In a machine that fills tofu pouches, a rod pushes each portion of rice along a channel and out of its open end. Design the head on that rod. The datum is the rod's axis.

- Channel: 38.4 mm wide and centred, floor 12 mm below the axis, roof 12.6 mm above it. The walls are acetal.
- The head leaves the channel at the end of its 160 mm stroke and must find its way back in.
- The rod is 12 mm in diameter and ends in an M8 thread that reaches 9.5 mm past its shoulder.
- The push is up to 80 N, 43 times a minute.
- Rice must not be left behind along the walls, and the front must wipe clean.
- Annual quantity: 60.

An 80 N push needs little strength, so the head is a plain plate of 10 mm stainless 304: cut by laser, bevelled on the mill and tapped.

It measures 37.8 × 24 mm, which leaves 0.3 mm to each wall, the floor and the roof. That runs free but lets little rice past. Corners have a 2.5 mm radius. Over that face 80 N is about 0.09 N/mm² on the rice.

Coming back, the rear edges meet the channel first. They are bevelled 2 mm all round, far more than the 0.3 mm gap, so the head centres itself instead of catching on the acetal. The front edges stay square to push all the rice.

The M8 thread goes right through. Ten millimetres of plate takes the rod's 9.5 mm end without letting it stand out of the front. But the end stops 0.5 mm short of the face, and alone would leave a pit 8 mm wide, edged with open thread, where rice lodges. So the head is screwed tight on its rod, which is 304 too, with both threads clean and dry, and the pit is filled with weld and ground flush: the front is then one smooth face that wipes clean. The head stays on its rod for good, and the two go into the machine from the front as one piece. The program shows the head before it is welded.

The part in CadQuery (millimetres):

```python
"""Ram head. Its rear edges are bevelled, and lead it back into the channel."""

import cadquery as cq

CHANNEL_W = 38.4
CHANNEL_Z = 838
MOUTH_TOP = 862.6
RAM_Z = 850
RAM_T = 10
RAM_LEAD = 2

half, low, top = CHANNEL_W / 2 - 0.3, CHANNEL_Z + 0.3 - RAM_Z, MOUTH_TOP - 0.3 - RAM_Z

result = (
    cq.Workplane("XZ")
    .center(0, (low + top) / 2)
    .rect(2 * half, top - low)
    .extrude(RAM_T)
    .edges("|Y")
    .fillet(RAM_LEAD + 0.5)
    .faces(">Y")
    .edges()
    .chamfer(RAM_LEAD)
    .cut(cq.Workplane("XZ").circle(8 / 2).extrude(RAM_T))  # M8; with the rod in, its front end is filled with weld and ground flush
)
```
